The owner of a robotic mower sets the cutting height with a 5 mm hexagon key from below, by turning this screw. Heights count upward from the outside of the housing's floor. The screw turns in a 10.1 mm hole, flared to 12 mm at its mouth, through a boss 14 mm high and must not move along its axis; nothing comes within 15 mm below the floor. The cutter's nut is M8 × 1.25 and 14 mm thick, and its underside must stop at 57 mm at the bottom of its travel and 92 mm at the top. The cutter hangs on the screw with 22 N; if the mower rests on its blade guard, 160 N push upward. Wet grass and wash water reach the lower end, and the inside must stay dry. The setting has to survive vibration. One per mower, 2,000 a year.

Both stops go on the screw, so their positions come from one turned piece. The shank is 9.9 mm up to 57 mm, and its shoulder stops the nut going down. A 3 mm cross hole takes a pin whose lower side is at 106 mm, where the nut's top arrives after 35 mm of travel.

A 16 mm head under the floor takes the upward 160 N, about 1.9 MPa on the plastic. The 22 N of hanging weight needs only a clip, in a groove just above the boss.

An O-ring of 1.5 mm cord lies in a groove of 7.7 mm diameter. In the 10.1 mm hole it is squeezed by 0.3 mm, which seals and adds drag. The thread climbs at about 3 degrees, far below its friction angle, so the load can't turn it.

Stainless 303 suits the wet end and machines freely. The 5 mm socket is broached 4.5 mm deep into the head, and a relief groove lets the thread run out at the shoulder.

The model, in FreeCAD:

```python
"""Height screw. M8, turned by a 5 mm key through the guard; the O-ring's drag keeps it set."""

import math
import FreeCAD as App
import Part
from FreeCAD import Vector

FLOOR_Z = 96
BLADE_Z = 40
CUT_HEIGHTS = (25, 60)
TOWER_TOP = 150
DOWN_TRAVEL, UP_TRAVEL = BLADE_Z - CUT_HEIGHTS[0], CUT_HEIGHTS[1] - BLADE_Z
CARRIER_TOP = TOWER_TOP + DOWN_TRAVEL + 3
LUG_H = 14
PIN_D = 3
HEIGHT_STOPS = (CARRIER_TOP - DOWN_TRAVEL - FLOOR_Z, CARRIER_TOP + LUG_H + UP_TRAVEL - FLOOR_Z)
HEIGHT_SCREW = [(15, -8), (16, -7.5), (16, 0), (9.9, 0), (9.9, HEIGHT_STOPS[0]), (8, HEIGHT_STOPS[0]), (8, HEIGHT_STOPS[1] + 6), (6.4, HEIGHT_STOPS[1] + 7)]
HEIGHT_BOSS = 14
HEIGHT_SOCKET = (5, 6)
HEIGHT_GROOVES = [(7.7, 4, 6), (8, HEIGHT_BOSS + 0.2, HEIGHT_BOSS + 1.3), (6.4, HEIGHT_STOPS[0], HEIGHT_STOPS[0] + 2.5)]


def rod(d, z0, z1):
    return Part.makeCylinder(d / 2, z1 - z0, Vector(0, 0, z0))


def turned(outside):
    """A round piece, from (diameter, z) along its outside."""
    points = [(0, outside[0][1]), *outside, (0, outside[-1][1])]
    points.append(points[0])
    face = Part.Face(Part.makePolygon([Vector(d / 2, 0, z) for d, z in points]))
    return face.revolve(Vector(0, 0, 0), Vector(0, 0, 1), 360)


def groove(d, z0, z1):
    return rod(d + 20, z0, z1).cut(rod(d, z0, z1))


def hexagon(flats, z0, z1):
    r = flats / math.sqrt(3)
    corners = [Vector(r * math.cos(math.radians(60 * k)), r * math.sin(math.radians(60 * k)), z0) for k in range(6)]
    return Part.Face(Part.makePolygon(corners + corners[:1])).extrude(Vector(0, 0, z1 - z0))


def blind_hole(d, z0, z1):
    """Full diameter from z0 to z1, and the drill's point beyond."""
    return rod(d, z0, z1).fuse(Part.makeCone(d / 2, 0, 0.3 * d, Vector(0, 0, z1)))


def key_socket(flats, depth, z):
    """A hexagon broached into a drilled hole, with chip room beyond it."""
    return hexagon(flats, z, z + depth - 1.5).fuse(blind_hole(flats - 0.01, z, z + depth))


def cross_pin(d, length, z):
    """Along x, through the axis."""
    return Part.makeCylinder(d / 2, length, Vector(-length / 2, 0, z), Vector(1, 0, 0))


screw = turned(HEIGHT_SCREW)
screw = screw.cut(key_socket(*HEIGHT_SOCKET, HEIGHT_SCREW[0][1]))
for g in HEIGHT_GROOVES:
    screw = screw.cut(groove(*g))
screw = screw.cut(cross_pin(PIN_D, 10, HEIGHT_STOPS[1] + PIN_D / 2))

result = screw.removeSplitter()
Part.show(result)
```
